- Two of these hold apart the side plates of a polishing machine's overhead beam, one near the front and one at the column. One design must serve both places.
- Datum: top of the beam's floor plate, midway between the side plates.
- Side plates: 608 mm apart, 15.88 thick, tops at height 412.7, where a flat lid lies.
- A cable tray runs from one tie to the other. Its top is at 294.6, and each end takes two M6 screws at height 259.6, 26 apart.
- Cables with their plugs run along the tray and on through the tie. They need 180 wide by 70 high above the tray.
- The 2,000 kg machine hangs from four holes in the side plates, at height 368. Slings leaning in by 30° pull each hole inward with 2,000 × 9.81 / 4 × tan 30° = 2,830 N.
- Indoors, dry. 80 a year.

Slings that lean inward try to fold the two side plates together, so the tie is a full-height plate between them, 608 × 412.7 mm. It is welded to both side plates and to the beam's floor, and ends level with their tops, so the lid lies flat.

The cable opening is a slot of 240 × 80 mm. Its lower edge is at 289.6, 5 mm under the tray's top, so cables run straight through without climbing over an edge. That leaves a strip 43.1 mm high above it. Even if this strip alone took the pull of both holes on one side, the stress would be 2 × 2,830 / (43.1 × 9.53) = 14 MPa.

S235 plate of 9.53 mm gives the tray's M6 screws 1.6 diameters of thread, so no nuts are needed. Outline, slot and holes are laser-cut, and the two holes are then tapped. They go right through on a symmetrical plate, so the same piece serves at either end.

CAD program (FreeCAD, mm):

```python
"""Beam tie."""

import FreeCAD as App
import Part
from FreeCAD import Vector

HOOD = 1695
TOP = 2135
SKIN = 1.9
EAVES = TOP - SKIN
HEAD_PLATE_T = 25.4
TIE_T = 9.53
HEAD_PLATE = HOOD + HEAD_PLATE_T
WEB_X = 304
SPINE_Z = 2015
SPINE_SCREWS = [(-13, -35), (13, -35)]


def slot(x, z, length, width, depth):
    r = width / 2
    h = length / 2 - r
    a = Vector(x - h, 0, z - r)
    b = Vector(x + h, 0, z - r)
    c = Vector(x + h, 0, z + r)
    d = Vector(x - h, 0, z + r)
    wire = Part.Wire([
        Part.LineSegment(a, b).toShape(),
        Part.Arc(b, Vector(x + h + r, 0, z), c).toShape(),
        Part.LineSegment(c, d).toShape(),
        Part.Arc(d, Vector(x - h - r, 0, z), a).toShape(),
    ])
    return Part.Face(wire).extrude(Vector(0, depth, 0))


tie = Part.makeBox(2 * WEB_X, TIE_T, EAVES - HEAD_PLATE, Vector(-WEB_X, 0, 0))
tie = tie.cut(slot(0, SPINE_Z + 35 - HEAD_PLATE, 240, 80, TIE_T))  # cables
for x, z in SPINE_SCREWS:
    tie = tie.cut(Part.makeCylinder(6 / 2, TIE_T, Vector(x, 0, SPINE_Z - HEAD_PLATE + z), Vector(0, 1, 0)))

result = tie
Part.show(result)
```
